- Guides a ukulele's string post where it leaves the front of the head, and takes the string's side pull there.
- Datum: front face of the head's 2 mm veneer.
- Hole: 8.3 mm through the veneer, then 8.0 mm in ABS, narrowing by 0.6° a side over 11 mm.
- Post: 5.85 mm across, turned slowly by hand, greased.
- String: pulls with 45 N, 6.5 mm in front of the datum. Its lowest turn lies 4 mm in front.
- The post's other end is held 13.6 mm behind the datum.
- Fitted from the front after the veneer; must stay in without glue.
- 200,000 a year.

The post works as a lever over the bushing's front edge. With a 1.2 mm flange, the string acts 5.3 mm in front of that edge and the far support 14.8 mm behind it. The bushing therefore carries 45 × 20.1 / 14.8 = 61 N on a narrow edge, where bare ABS would creep.

Brass runs well on steel and forms easily. At 200,000 a year it is cold-headed from wire, pierced and nickel-plated, with hardly any waste.

The bore is 6 mm, which gives the post 0.15 mm of play. The body is 8 mm across, so the wall is 1 mm. It is 6.5 mm long: 2 mm passes the veneer and 4.5 mm grips the ABS. A straight knurl with crests at 8.25 mm clears the veneer and bites into the tapered hole. The 10.5 mm flange stops it at the right depth and covers the veneer's edge, and its rounded rim is kind to strings and fingers.

CAD program (FreeCAD, mm):

```python
"""Bushing. The crests of its straight knurl rise to 8.25 and bite into the tapered seat."""

import FreeCAD as App
import Part
from FreeCAD import Vector

CHAMFER = 0.3
BUSHING_HOLE = 8
BUSHING_BORE, BUSHING_D, BUSHING_LENGTH, FLANGE_D, FLANGE = 6, BUSHING_HOLE, 6.5, 10.5, 1.2

flange = Part.makeCylinder(FLANGE_D / 2, FLANGE, Vector(0, 0, -FLANGE))
bottom_edges = [e for e in flange.Edges if e.BoundBox.ZMax < -FLANGE / 2]
flange = flange.makeFillet(FLANGE / 2, bottom_edges)

barrel = Part.makeCylinder(BUSHING_D / 2, BUSHING_LENGTH)  # the knurl is drawn plain
top_edges = [e for e in barrel.Edges if e.BoundBox.ZMin > BUSHING_LENGTH / 2]
barrel = barrel.makeChamfer(CHAMFER, top_edges)

bore = Part.makeCylinder(BUSHING_BORE / 2, BUSHING_LENGTH + FLANGE + 2, Vector(0, 0, -FLANGE - 1))

bushing = flange.fuse(barrel).cut(bore).removeSplitter()

result = bushing
Part.show(result)
```
